120 of these, stacked to 60 mm, form the magnetic core round a ten-pole rotor in a servo motor. Datum: the axis, with 0° to the right.
- Rotor: 76.4 mm across, up to 3000 rpm.
- Twelve coils, one a tooth, at 0° and every 30°, needle-wound in place. Each coil side is 11.7 mm radially by 4.7 mm, on a 0.25 mm liner.
- Aluminium housing, bore 122.0 mm: it goes on at 160 °C and must still grip at 120 °C against 28.65 N m.
- A 5 mm dowel at 90° reaches in to 59 mm from the axis and clocks the stack.
- End insulators locate by two 2.85 mm pegs at 0° and 180°, 112 mm apart, with 0.3 mm of scatter in that distance.
- 1.2 million a year.

Ten poles at 3000 rpm reverse the flux at 250 Hz, so the core needs thin electrical steel: 0.5 mm M400-50A. At 1.2 million a year it comes off a progressive die.

The outside is 122.2 mm. At 160 °C the housing's bore grows to about 122.4 and drops over it; at 120 °C some 0.06 mm of interference remains. The bore is 78 mm, for an air gap of 0.8 mm.

Teeth are 11 mm wide. A tooth's flux splits both ways into the yoke, which needs 5.5 mm and has 5.7 behind the middle of each slot. The slot mouth of 3.2 mm lets the needle in, and neighbouring coils leave it at least that lane.

The dowel's notch is 5.2 mm wide. One peg gets a 3 mm hole and the other a radial slot of 3 x 4, which takes up the scatter. Both lie behind teeth, where the yoke is deepest.

The model, in build123d:

```python
"""Stator sheet."""

import math
from build123d import *

STATOR_D = 122
SHRINK_FIT = 0.2  # the housing goes on at 160 C; at 120 C in service 0.06 is left, which holds some 300 N m
PIN_D = 5
PIN_PLAY = 0.2
NOTCH_H = 2
NOTCH_R = 0.4
SHEET_T = 0.5
SLOTS, STATOR_BORE, TOOTH_W, SHOE_X, YOKE_X, SLOT_MOUTH, SLOT_R = 12, 78, 11, 41, 53.5, 3.2, 0.75
HALF_SLOT = 180 / SLOTS
STACK_PEG_D = 3
STACK_PEG_PCD = 112
STACK_SLOT_L = 4  # one peg stands in a hole, the other in a radial slot that takes up the moulding's shrinkage


def polar(radius, angle):
    return radius * math.cos(math.radians(angle)), radius * math.sin(math.radians(angle))


def ring_of(pcd, count, start=0):
    return [polar(pcd / 2, start + 360 / count * k) for k in range(count)]


def square_of(pitch):
    return [(x * pitch / 2, y * pitch / 2) for x, y in ((1, 1), (-1, 1), (-1, -1), (1, -1))]


STACK_PEGS = ring_of(STACK_PEG_PCD, 2)


def outline(points, plane=Plane.XY):
    """A polygon; a third number rounds that corner."""
    with BuildSketch() as sketch:
        with BuildLine():
            Polyline(*[p[:2] for p in points], close=True)
        make_face()
        for x, y, radius in (p for p in points if len(p) == 3):
            fillet(sketch.vertices().sort_by_distance((x, y, 0))[0], radius)
    return plane * sketch.sketch


def slot_wall():
    """The walls of a slot that lies along x, from one side of its mouth round the back to the other."""
    a = math.radians(HALF_SLOT)
    tip = (SHOE_X * math.sin(a) - SLOT_MOUTH / 2) / math.cos(a)
    half = [Vector(x, y).rotate(Axis.Z, -HALF_SLOT) for x, y in ((SHOE_X, tip), (SHOE_X, TOOTH_W / 2), (YOKE_X, TOOTH_W / 2))]
    return [(p.X, p.Y) for p in half] + [(YOKE_X / math.cos(a), 0)] + [(p.X, -p.Y) for p in half[::-1]]


def slot_outline():
    """A slot with its mouth, as it is punched."""
    wall = slot_wall()
    return [(STATOR_BORE / 2 - 2, -SLOT_MOUTH / 2), wall[0], *[(*p, SLOT_R) for p in wall[1:-1]], wall[-1], (STATOR_BORE / 2 - 2, SLOT_MOUTH / 2)]


def notch_outline():
    """The notch that clocks the stack on its fixture and takes the stator's pin, as it is punched."""
    return [(x * (PIN_D + PIN_PLAY) / 2, STATOR_D / 2 + y * NOTCH_H, NOTCH_R) for x, y in square_of(2)]


slot, notch = outline(slot_outline()), outline(notch_outline())
with BuildPart() as sheet:
    with BuildSketch():
        Circle((STATOR_D + SHRINK_FIT) / 2)
        Circle(STATOR_BORE / 2, mode=Mode.SUBTRACT)
        with PolarLocations(0, SLOTS, HALF_SLOT):
            add(slot, mode=Mode.SUBTRACT)
        add(notch, mode=Mode.SUBTRACT)
        with Locations(STACK_PEGS[0]):
            Circle(STACK_PEG_D / 2, mode=Mode.SUBTRACT)
        with Locations(STACK_PEGS[1]):
            SlotOverall(STACK_SLOT_L, STACK_PEG_D, mode=Mode.SUBTRACT)
    extrude(amount=SHEET_T)

result = sheet.part
```
